Please house a zoom camera that hangs under a drone and tilts on a motor at one side. Zero is the camera's centre, on the tilt axis.

The zoom module is 41 mm wide along that axis, 44 mm high and 76 mm long, and is centred on zero. Its sensor board stands another 3 mm out behind, and its socket 3.5 mm out toward the motor. It has four M3 threads on a 20 mm circle, in feet that reach 26.5 mm away from the motor. The motor's output face stands 28 mm to the other side, with four M2 threads on a 20 mm circle, in line with the M3 ones. The leads come through its centre in a 5 mm hole. Front and back are closed by separate covers, each with four M2 screws on a 48 mm square.

With covers, everything must swing within 58 mm of the tilt axis. In a hard landing the 140 g module presses with 8 N. Soot and spray reach it. 150 a year.

A square tube, open at both ends, lets the module slide in and leaves the covers to close it. At 150 a year it is milled from 6061-T6 bar, half from each end.

It is 56 mm square, so its side meets the motor's face, and 84 mm long, from 40 mm ahead of the axis to 44 mm behind. Its far corners swing at 52 mm, which leaves 6 mm for the covers.

The walls are 1.5 mm. Outside, the corners are rounded to 7 mm, but inside to 13 mm. The metal left between holds the M2 threads for the covers, 5 mm deep, with no added bosses.

One side has four 2.4 mm holes for the motor's screws and a 5 mm hole for the leads. The opposite side has four 3.4 mm holes for the module. They lie in line, so a key reaches the motor's screws through them before the module goes in.

The covers bear on a 1.5 mm rim, where metal on metal alone lets spray creep in. Both therefore go on with a thin bead of neutral-cure silicone, which gives off no acetic acid to attack the electronics. It runs all round the rim and passes inside the screws, so that their holes don't leak either. Whenever a cover has been off, the old bead is scraped away and a new one laid.

CAD program (CadQuery, mm):

```python
"""Camera case. From the camera's centre, x points to the motor, y up and z ahead, toward the lens."""

import math
import cadquery as cq

SIDES = (-1, 1)


def sin(angle):
    return math.sin(math.radians(angle))


def cos(angle):
    return math.cos(math.radians(angle))


def square(x, y):
    """Four points about the origin."""
    return [(sx * x, sy * y) for sy in SIDES for sx in SIDES]


def ring_of(radius, count, start=0):
    return [(radius * cos(start + 360 * k / count), radius * sin(start + 360 * k / count)) for k in range(count)]


PITCH = {2: 0.4, 2.5: 0.45, 3: 0.5, 4: 0.7}
CLEAR = {2: 2.4, 2.5: 2.9, 3: 3.4, 4: 4.5}
SPINDLE_BORE = 5
OUTPUT_SCREWS = ring_of(10, 4, 45)
CASE, CASE_WALL, CASE_Y, CASE_R, CASE_INSIDE_R, CASE_PORT, CASE_TAP = 56, 1.5, (-40, 44), 7, 13, 24, 5


def drilled(body, face, points, d, depth):
    """Holes that go in along -z of the face's workplane."""
    return body.copyWorkplane(face).pushPoints(points).hole(d, depth)


def tapped(body, face, points, m, depth):
    """Blind threads, with the tap drill's run-out under them."""
    body = drilled(body, face, points, m, depth)
    return drilled(body, face, points, m - PITCH[m], depth + 1.6 * PITCH[m])


CASE_Z = (-CASE_Y[1], -CASE_Y[0])
CASE_PORTS = square(CASE_PORT, CASE_PORT)
CASE_FRONT = cq.Workplane("XY", origin=(0, 0, CASE_Z[1]))
CASE_BACK = cq.Workplane("YX", origin=(0, 0, CASE_Z[0]))
CASE_DRIVE_SIDE = cq.Workplane("YZ", origin=(CASE / 2, 0, 0))
CASE_ZOOM_SIDE = cq.Workplane("ZY", origin=(-CASE / 2, 0, 0))

inside = (
    cq.Workplane("XY", origin=(0, 0, CASE_Z[0]))
    .rect(CASE - 2 * CASE_WALL, CASE - 2 * CASE_WALL)
    .extrude(CASE_Z[1] - CASE_Z[0])
    .edges("|Z")
    .fillet(CASE_INSIDE_R)
)
case = (
    cq.Workplane("XY", origin=(0, 0, CASE_Z[0]))
    .rect(CASE, CASE)
    .extrude(CASE_Z[1] - CASE_Z[0])
    .edges("|Z")
    .fillet(CASE_R)
    .cut(inside)
)
# the covers go on with a bead of neutral-cure silicone, inside these screws
case = tapped(case, CASE_FRONT, CASE_PORTS, 2, CASE_TAP)
case = tapped(case, CASE_BACK, CASE_PORTS, 2, CASE_TAP)
case = drilled(case, CASE_DRIVE_SIDE, OUTPUT_SCREWS, CLEAR[2], CASE_WALL)
case = drilled(case, CASE_ZOOM_SIDE, OUTPUT_SCREWS, CLEAR[3], CASE_WALL)  # the key reaches the motor's screws through these
case = drilled(case, CASE_DRIVE_SIDE, [(0, 0)], SPINDLE_BORE, CASE_WALL)

result = case
```
